At the top of the pump's rotor, a dry safety bearing waits for the shaft's pin, which touches it only under a shock. It needs a cover that keeps it in its seat. The cover's two screws have a second task: their tips lock a nut below.

Zero is the top face of the carrier's hub, 38 mm across.

- Bearing: 8 × 16 × 5 mm, flush with the hub's face. Only its outer ring may be held.
- Pin: 7.6 mm across, ending at the same level and turning at 49,200 rpm.
- Carrier: two M3 threads run through it, opposite each other on a 22 mm circle.
- Nut: its 3.4 mm locking holes reach from 8.7 to 12.2 mm below zero. The spinning rotor begins at 14 mm.
- Inlet flange: its face is 18 mm above zero.

The cover carries no steady load. It sees high vacuum and a 120 °C bake, and comes off when the rotor has to be held from above. Quantity: 1,500 a year.

This is a plain disc, turned from aluminium 6061-T6 and cleaned for vacuum. At 32 mm across it stays within the carrier's hub, so it takes nothing from the gas's way.

A recess in the underside, 12 mm across and 1 mm deep, keeps the disc off the bearing's inner ring and the end of the pin. Without it the pin would rub, as it ends level with the hub's face. Outside the recess the flat face covers the bearing's outer ring, from 12 to 16 mm, and holds it down.

The thickness of 4 mm goes with the screws. An M3 × 16 countersunk screw, flush with the top, ends 16 - 4 = 12 mm below the hub's face. That puts its tip 3.3 mm into the nut's locking hole and still 2 mm above the rotor.

The two countersunk holes lie on the 22 mm circle and go right through.

The part in FreeCAD (millimetres):

```python
"""Bearing cap."""

import math
import FreeCAD as App
import Part
from FreeCAD import Vector

CLEARANCE = {2.5: 2.9, 3: 3.4, 4: 4.5, 6: 6.6}
CAP_D, CAP_T, CAP_CIRCLE, CAP_ANGLE = 32, 4, 22, 30
CAP_RELIEF_D, CAP_RELIEF = 12, 1


def polar(radius, angle):
    return radius * math.cos(math.radians(angle)), radius * math.sin(math.radians(angle))


CAP_SPOTS = [polar(CAP_CIRCLE / 2, CAP_ANGLE + 180 * i) for i in range(2)]


def countersunk(size):
    """The seat of an ISO 10642 screw, down from z = 0."""
    rim, hole = 1.12 * size, CLEARANCE[size] / 2
    depth = rim - hole
    shank = Part.makeCylinder(hole, 20 - depth, Vector(0, 0, -20))
    head = Part.makeCone(hole, rim, depth, Vector(0, 0, -depth))
    return shank.fuse(head)


cap = Part.makeCylinder(CAP_D / 2, CAP_T)
cap = cap.makeChamfer(0.5, [e for e in cap.Edges if e.CenterOfMass.z > CAP_T - 0.01])
cap = cap.cut(Part.makeCylinder(CAP_RELIEF_D / 2, CAP_RELIEF))
for x, y in CAP_SPOTS:
    cap = cap.cut(countersunk(3).translated(Vector(x, y, CAP_T)))

result = cap
Part.show(result)
```
